We need a thumb wheel that dims a microscope's lamp. It sits on a potentiometer inside the base and shows through a slot in the side wall, where a fingertip turns it through 280 degrees.

Heights are from the circuit board's upper face, distances from the potentiometer's axis:
- The shaft is 5.98 mm across. Between 7.2 and 14.2 mm it has a flat 1.5 mm from the axis, which ends below in a step.
- The potentiometer's body reaches 6.8 mm.
- The wall's outer face passes 15.7 mm from the axis, and the wall is 3 mm thick.
- The slot is 24 mm long and 4.6 mm high, with its middle at 8.9 mm.

Turning takes an estimated 15 N·mm at most, and 30 N·mm at the end stops. Fingers may be damp with ethanol. Two go in each microscope, so 6,000 a year.

How far the wheel shows is set by the slot. At 34 mm across it stands 17 - 15.7 = 1.3 mm out of the wall. At the wall's inner face it is 22.6 mm wide, inside the 24 mm slot; a 36 mm wheel would be 25.5 mm wide there and strike the ends.

The rim is 3.4 mm thick, which leaves 0.6 mm above and below. Its 48 shallow grooves give the fingertip hold. Even at the end stop it needs only 30 / 17 = 1.8 N.

A D-shaped bore carries the torque on the shaft's flat. It rests on the step at 7.2 mm, so the wheel clears the potentiometer by 0.4 mm. The bore is 0.06 mm wider than the shaft and doesn't grip it, so a drop of glue on the flat holds the wheel down on the step. The hub makes the bore 5.8 mm long, for a steadier seat than the thin wheel would give.

I mould it in ABS, which forms grooves and bore in one shot. The web and most of the hub's wall are about 2 mm, which keeps the cooling fairly even.

The model, in FreeCAD:

```python
"""Dimmer wheel.

Its origin is on the potentiometer's axis, at the wheel's underside,
7.2 mm above the circuit board's upper face.
"""

import math

import FreeCAD as App
import Part
from FreeCAD import Vector

WHEEL_D = 34
WHEEL_T = 3.4
WHEEL_HUB = 5.8
POT_SHAFT = 6
POT_FLAT = 1.5


def boss(d, start, end, at=(0, 0), taper=0):
    """Round boss or hole, d across at start."""
    height = end - start
    end_radius = d / 2 - height * math.tan(math.radians(taper))
    return Part.makeCone(d / 2, end_radius, height, Vector(at[0], at[1], start))


wheel = boss(WHEEL_D, 0, WHEEL_T, taper=1)
notch = boss(2 * 0.7, 0, WHEEL_T, at=(WHEEL_D / 2 + 0.3, 0), taper=-1)
wheel = wheel.cut(
    [notch.rotated(Vector(0, 0, 0), Vector(0, 0, 1), i * 360 / 48) for i in range(48)]
)
wheel = wheel.cut(boss(WHEEL_D - 5, 2, WHEEL_T, taper=-3))
wheel = wheel.fuse(boss(10, 2, WHEEL_HUB, taper=1)).removeSplitter()

# a D bore
bore = Part.makeCylinder(POT_SHAFT / 2 + 0.02, WHEEL_HUB)
bore = bore.cut(
    Part.makeBox(POT_SHAFT, 2 * POT_SHAFT, WHEEL_HUB, Vector(POT_FLAT, -POT_SHAFT, 0))
)
wheel = wheel.cut(bore)

result = wheel.removeSplitter()
Part.show(result)
```
